A 160 x 160 x 95 mm, 4.5 kg battery pack rides in a steel box 168 mm square inside and 108 mm high under its lid, in a robot that rattles over door sills. Design one cushion that serves both under and over the pack, 4,000 a year, to hold it without play. From the centre, it must clear M3 button heads at (±60, ±60) mm below, and above a row of sockets 10 mm high and 10 deep, from x = -43 to 48 at y = 35.

Two cushions share 108 - 95 = 13 mm of height. Two sheets of 8 mm foam add up to 16, so closing the lid squeezes them by 3 mm together, about a fifth, and the pack is held without a strap. Self-adhesive foam stays in place on the box and the lid while the pack is out.

The outline is 154 x 154 mm, 3 mm inside the pack's edge all round. Four 14 mm holes go round the screw heads, which would otherwise make hard spots under the cells. A 100 x 24 mm window clears the sockets and leaves room for the plugs. The lower pad doesn't need the window, nor the upper one the holes, but with both in each there is only one steel-rule die and nothing to mix up.

The part in build123d (millimetres):

```python
"""Battery pad."""

from build123d import *

BATTERY = (160, 160, 95)
PAD_T = 8
PAD_MARGIN = 3
PAD_R = 6
BOX_SCREW_AT = (60, 60)
LID_HOLE = (0, 35, 100, 24)


def corners(x, y):
    return [(x, y), (-x, y), (-x, -y), (x, -y)]


def holes(d, places):
    """Round holes in the sketch at hand."""
    with Locations(list(places)):
        Circle(d / 2, mode=Mode.SUBTRACT)


with BuildPart() as pad:
    with BuildSketch():
        RectangleRounded(BATTERY[0] - 2 * PAD_MARGIN, BATTERY[1] - 2 * PAD_MARGIN, PAD_R)
        holes(14, corners(*BOX_SCREW_AT))
        with Locations(LID_HOLE[:2]):
            RectangleRounded(*LID_HOLE[2:], PAD_R, mode=Mode.SUBTRACT)
    extrude(amount=PAD_T)

result = pad.part
```
